- Wraps the hydraulic travel motor of a crawler track, on the inner side of its sprocket, against stones and mud.
- Datum: the sprocket's axis, 355 mm above ground, and the inner face of the upright plate that carries the motor.
- The motor's flange is 284 mm across. Motor and valves reach 172.5 mm inward from the plate.
- The track beam's end plate stands upright 345 mm ahead of the axis.
- The passing shoes come no nearer than about 310 mm to the axis.
- A removable cover with its screws takes up 16 mm at the inner end.
- The strip also helps to carry the motor plate's load into the end plate: 16.35 kN m about the axis and 57 kN along the track.
- 400 a year.

A closed drum would leave the motor plate hanging on its own neck. This strip is a teardrop instead: a round of 220 mm outer radius, whose straight sides run on to the end plate and meet it 264 mm apart. The shoes pass about 90 mm outside it, so mud has room.

The sides work as flanges of the motor plate. Even if the plate took nothing, the torque would put 16.35 / 0.258 = 63 kN into each side, and the pull another 29. Over 6 × 228.5 mm that is 67 MPa.

The width of 228.5 mm covers the motor's 172.5 and the cover's screws, and leaves 40 mm between them.

It is cut by laser from 6 mm S355 as a flat strip about 1,393 mm long. The middle is then rolled through 211° and the ends stay straight. No forming tool of its own is needed.

CAD program (CadQuery, mm):

```python
"""Guard strip. The origin is on the sprocket's axis at the inner end, where the cover sits; z runs out to the motor plate's inner face at 228.5, x toward the end plate."""

from math import acos, atan2, cos, hypot, sin
import cadquery as cq

GAUGE = 1780
TRACK_X = GAUGE / 2
SPROCKET_HUB_T = 20
FLANGE_SPAN = 80
HUB_FACE = -SPROCKET_HUB_T / 2
FRAME_FACE = HUB_FACE - FLANGE_SPAN
BEAM_REAR = 360
REAR_T = 15
DRIVE_SEAT_T = 18.5
GUARD_R, GUARD_T, GUARD_X, GUARD_NECK = 220, 6, 553, 132
GUARD_END = BEAM_REAR - REAR_T
GUARD_W = TRACK_X + FRAME_FACE - DRIVE_SEAT_T - GUARD_X
GUARD_LEAN = atan2(GUARD_NECK, GUARD_END) + acos(GUARD_R / hypot(GUARD_END, GUARD_NECK))  # where the straight sides leave the round

ux, uy = cos(GUARD_LEAN), sin(GUARD_LEAN)
inner_r = GUARD_R - GUARD_T
inner_end = (GUARD_END - GUARD_T * ux, GUARD_NECK - GUARD_T * uy)

strip = (
    cq.Workplane("XY")
    .moveTo(GUARD_END, GUARD_NECK)
    .lineTo(GUARD_R * ux, GUARD_R * uy)
    .threePointArc((-GUARD_R, 0), (GUARD_R * ux, -GUARD_R * uy))
    .lineTo(GUARD_END, -GUARD_NECK)
    .lineTo(inner_end[0], -inner_end[1])
    .lineTo(inner_r * ux, -inner_r * uy)
    .threePointArc((-inner_r, 0), (inner_r * ux, inner_r * uy))
    .lineTo(*inner_end)
    .close()
    .extrude(GUARD_W)
)

result = strip
```
